- Axle for a small pinion that hangs under the roof of a gripper's jaw guide, and the only thing that keeps it from dropping out.
- Roof: aluminium, with a 4 mm H7 blind hole 5 mm deep, then 3.8 mm to 5.6 mm deep. The cylinder bore is only 1.4 mm beyond.
- Pinion: 6 mm bore, 5 mm thick, must turn freely.
- Racks pass on both sides, their tips 4.5 mm from the axis and their undersides 5.45 mm below the roof.
- Finger faces lie 13 mm below the roof.
- Load: 142 N sideways at the middle of the pinion.
- Fitted from below, once, at a bench, and never removed in service. One per gripper, 1,000 a year.

With a closed hole and access from below only, a press fit needs no other fastener. The stem is 4.035 mm, a u7 fit, with a tapered end that finds the hole. A shoulder stops it on the roof, which leaves the tip 0.3 mm short of the hole's floor and keeps the press from loading the thin wall above.

The journal is 5.97 mm across and 5.3 mm long, so the pinion has 0.03 mm of play and 0.3 mm of end float. The head is 8 mm across: wide enough to hold a 6 mm bore, and 0.5 mm clear of the rack tips. It is 1.5 mm thick.

The load acts 2.65 mm below the roof and bends the stem at 142 x 2.65 / 6.3 = 60 MPa. Bar of 42CrMo4, sold tempered, takes that as turned, and all three diameters are cut in one pass.

CAD program (CadQuery, mm):

```python
"""Pivot pin."""

from math import radians, tan
import cadquery as cq

LEAD_IN = 0.3  # chamfer round the head's lower edge
RAMP = 0.5
RAMP_ANGLE = 30
RAMP_L = RAMP / tan(radians(RAMP_ANGLE))
PINION_T, PINION_BORE, PINION_FLOAT = 5, 6, 0.15
PIVOT_D = 4
PIVOT_PRESS = 0.035
PIVOT_L = 5.3
JOURNAL_D, JOURNAL_L = PINION_BORE - 0.03, PINION_T + 2 * PINION_FLOAT
PIVOT_HEAD_D, PIVOT_HEAD_H = 8, 1.5


def pivot_steps():
    """The pivot pin's outside from its head, as (diameter, z)."""
    shoulder, stem = PIVOT_HEAD_H + JOURNAL_L, PIVOT_D + PIVOT_PRESS
    return [(PIVOT_HEAD_D - 2 * LEAD_IN, 0), (PIVOT_HEAD_D, LEAD_IN), (PIVOT_HEAD_D, PIVOT_HEAD_H), (JOURNAL_D, PIVOT_HEAD_H),
            (JOURNAL_D, shoulder), (stem, shoulder), (stem, shoulder + PIVOT_L - RAMP_L), (stem - RAMP, shoulder + PIVOT_L)]


def turned(steps):
    """The half section of a turned piece."""
    points = [(0, 0), *[(d / 2, z) for d, z in steps], (0, steps[-1][1])]
    return cq.Workplane("XZ").polyline(points).close()


result = turned(pivot_steps()).revolve(360, (0, 0, 0), (0, 1, 0))
```
